On top of a robot's forearm, an air and signal distributor needs a roof against coolant and chips. Take the deck's surface and the elbow axis as datum. The equipment stands from 20 to 314 mm ahead of the axis and up to 80 mm high, and its cables and hoses need another 70 mm above it to bend. Two side plates, 230 mm apart, will be cut to follow the roof's profile and are welded to its edges. A conduit leaves forwards. One M6 cap screw that holds the hood down lies inside it, 298 mm ahead of the axis and 12 mm from the right side plate, and a key must reach it from above. 1,500 hoods a year.

A single strip of 1.5 mm DC01, laser-cut and bent, makes the roof without tools of its own and welds easily to side plates of the same sheet. It is painted after welding.

The strip is 230 mm wide, to fit between the plates. Its flat top runs from 25 to 316 mm ahead of the elbow, with its underside 166 mm above the deck, so 86 mm stay free over the equipment. At the front a 25 mm lip turns down. It stiffens the free edge and makes coolant drip off there, while the conduit passes beneath. At the back the sheet slopes down at about 45° and ends in a short, nearly upright leg, so coolant runs off and the rear edge is stiff too.

A 12 mm hole lies straight above the inner screw, wide enough for its key. It leaves 6 mm of sheet to the welded edge. Left open, it would let coolant and chips fall through the flat top into the hood, so a push-in plug of NBR rubber, for a 12 mm hole in 1.5 mm sheet, closes it. Its head of about 16 mm covers 2 mm of sheet all round and stays 4 mm clear of the welded edge. The parts list does not have it yet: one plug for each hood must be added before the hood is made. It goes in once the screw is tight, and comes out for the key.

The model, in build123d:

```python
"""Hood roof. X runs ahead of the elbow axis and Y up from it, with the deck's surface at Y = 361; Z runs across to the right, from side plate to side plate."""

import math
from collections import namedtuple
from dataclasses import dataclass
from build123d import *

CUT = Mode.SUBTRACT
X, Y, Z = Vector(1, 0, 0), Vector(0, 1, 0), Vector(0, 0, 1)
PITCH = {4: 0.7, 5: 0.8, 6: 1, 8: 1.25, 10: 1.5, 12: 1.75, 16: 2, 17: 1, 20: 2.5, 25: 1.5, 30: 2, 40: 1.5}
CLEARANCE = {4: 4.5, 5: 5.5, 6: 6.6, 8: 9, 10: 11, 12: 13.5, 16: 17.5}
HEAD = {4: (7, 3), 5: (8.5, 4), 6: (10, 5), 8: (13, 6), 10: (16, 8), 12: (18, 10), 16: (24, 14)}  # cap screws: across, key
Drilled = namedtuple("Drilled", "at along d depth tap tap_depth reamed", defaults=(0, 0, False))
Seat = namedtuple("Seat", "at up d height cored lead", defaults=(0, 0))  # a round machined face or bore, from its floor up
Groove = namedtuple("Groove", "at up bore cord")  # for an O-ring in a face: squeezed 24%, filled 77%
Strip = namedtuple("Strip", "line z0 z1 t r")  # bent sheet: its middle line, width, thickness and inner radius


def frame(at, z=Z, x=None):
    """A place with its Z along z."""
    z = Vector(z)
    return Plane(at, x if x is not None else (Y if abs(z.X) > 0.9 else (X - z * z.X)), z).location


def z_of(place):
    return Plane(place).z_dir


def oblong(x0, x1, y0, y1, r=0):
    return [(x0, y0, r), (x1, y0, r), (x1, y1, r), (x0, y1, r)]


def corner(before, at, after):
    """Start, middle and end of the radius at a corner (x, y, r), or the corner alone."""
    p = Vector(*at[:2])
    if len(at) < 3 or not at[2]:
        return [p]
    a, b = (Vector(*before[:2]) - p).normalized(), (Vector(*after[:2]) - p).normalized()
    half = math.acos(a.dot(b)) / 2
    return [p + a * (at[2] / math.tan(half)), p + (a + b).normalized() * (at[2] / math.sin(half) - at[2]), p + b * (at[2] / math.tan(half))]


def sketch(points):
    """A face from corners (x, y) or (x, y, radius)."""
    corners = [corner(points[k - 1], p, points[(k + 1) % len(points)]) for k, p in enumerate(points)]
    edges = []
    for here, there in zip(corners, corners[1:] + corners[:1]):
        if len(here) == 3:
            edges.append(Edge.make_three_point_arc(*here))
        if (there[0] - here[-1]).length > 1e-6:
            edges.append(Edge.make_line(here[-1], there[0]))
    return Face(Wire(edges))


def prism(outline, z0, z1, place=Location()):
    face = outline if isinstance(outline, Face) else sketch(outline)
    return Solid.extrude(face, (0, 0, z1 - z0)).moved(place * Pos(0, 0, z0))


def spun(outline, place=Location()):
    """An outline (radius, z, corner radius) revolved about Z of the place."""
    return Solid.revolve(sketch(outline).moved(Plane.XZ.location), 360, Axis.Z).moved(place)


def ring(bore, d, z0, z1, place=Location()):
    return spun(oblong(bore / 2, d / 2, z0, z1), place)


def groove_sizes(g):
    return g.bore - 0.7 * g.cord, g.bore + 2 * g.cord, 0.76 * g.cord


def cutters(cuts):
    """The solids that holes, seats and grooves take away."""
    out = []
    for c in cuts:
        if isinstance(c, Seat):
            r = c.d / 2
            mouth = [(r, c.height - c.lead), (r + c.lead, c.height), (r + c.lead, c.height + 0.5), (0, c.height + 0.5)] if c.lead else [(r, c.height), (0, c.height)]
            out.append(spun([(0, 0), (r, 0), *mouth], frame(c.at, c.up)))
        elif isinstance(c, Groove):
            inner, outer, deep = groove_sizes(c)
            out.append(ring(inner, outer, -deep, 0.5, frame(c.at, c.up)))
        else:
            thread = [(c.tap / 2, -0.5), (c.tap / 2, c.tap_depth), (c.d / 2, c.tap_depth)] if c.tap else [(c.d / 2, -0.5)]
            out.append(spun([(0, -0.5), *thread, (c.d / 2, c.depth), (0, c.depth + 0.3 * c.d)], frame(c.at, c.along)))
    return out


def drilled(places, d, depth, reamed=False):
    """Holes that go in against Z of each place."""
    return [Drilled(p.position, -z_of(p), d, depth, reamed=reamed) for p in places]


def tapped(places, size, depth):
    return [Drilled(p.position, -z_of(p), round(size - PITCH[size] + 0.01, 1), depth + 2 * PITCH[size], size, depth) for p in places]


def seat(place, z, d, height, cored=0, lead=0):
    return Seat((place * Pos(0, 0, z)).position, z_of(place), d, height, cored, lead)


@dataclass
class Screws:
    """A set of cap screws: where their heads bear, and how much they clamp. Holes come in the coordinates of the piece at `own`."""
    places: list
    d: int
    length: int
    grip: float

    def seen(self, own, z=0):
        return [own.inverse() * p * Pos(0, 0, z) for p in self.places]

    def clear(self, own=Location(), more=0.5):
        return drilled(self.seen(own), CLEARANCE[self.d], self.grip + more)

    def tapped(self, own=Location(), depth=None):
        return tapped(self.seen(own, -self.grip), self.d, depth or math.ceil(self.length - self.grip + 1.5 * PITCH[self.d]))

    def sunk(self, depth, own=Location()):
        return [seat(p, 0, HEAD[self.d][0] + 2, depth) for p in self.seen(own)]

    def on(self, *owners):
        return Screws([o * p for o in owners for p in self.places], self.d, self.length, self.grip)


def face_line(strip, side):
    """The left (1) or right (-1) face of a bent strip, as corners with their radii."""
    points = [Vector(*p) for p in strip.line]
    ways = [(b - a).normalized() for a, b in zip(points, points[1:])]
    out = []
    for p, u, v in zip(points, ways[:1] + ways, ways + ways[-1:]):
        q = p + Z.cross(u + v) * (side * strip.t / 2 / (1 + u.dot(v)))
        turn = u.cross(v).Z * side
        out.append((q.X, q.Y, 0 if abs(turn) < 1e-9 else strip.r + strip.t * (turn < 0)))
    return out


def folded(strip):
    return prism(face_line(strip, -1) + face_line(strip, 1)[::-1], strip.z0, strip.z1)


J2_OUT, J2_UP = 312, 670
LOWER_ARM = 1075
DIP = 27
ARM = Pos(0, J2_OUT, J2_UP)
ELBOW = ARM * Pos(0, 0, LOWER_ARM) * Rot(-DIP, 0, 0)
RIGHT = frame((0, 0, 0), X)
THIN = 1.52
SHEET = 3.04
DECK_TOP = 358
TAB_HOLE = 12
HOOD = Strip([(316, 503), (316, 528), (25, 528), (-35, 466), (-38, 440)], -100, 130, THIN, 3)
HOOD_FOOT = DECK_TOP + SHEET
SIDE_AT = ELBOW * RIGHT
HOOD_TABS = [ELBOW * frame((x, y, HOOD_FOOT), Z, way) for x, y, way in ((HOOD.z0 - THIN, 50, -X), (HOOD.z0 - THIN, 290, -X), (HOOD.z1, 298, -X))]
TAB_SCREW = Screws([Pos(TAB_HOLE, 0, SHEET)], 6, 12, SHEET)
HOOD_ACCESS = drilled(TAB_SCREW.on(HOOD_TABS[2]).seen(SIDE_AT, HOOD.line[1][1] + THIN / 2 - HOOD_FOOT - SHEET), 12, 2)  # for the key, over the screw inside the hood; a push-in rubber plug closes it
strip = HOOD
holes = HOOD_ACCESS

with BuildPart() as piece:
    add(folded(strip))
    if holes:
        add(cutters(holes), mode=CUT)

result = piece.part
```
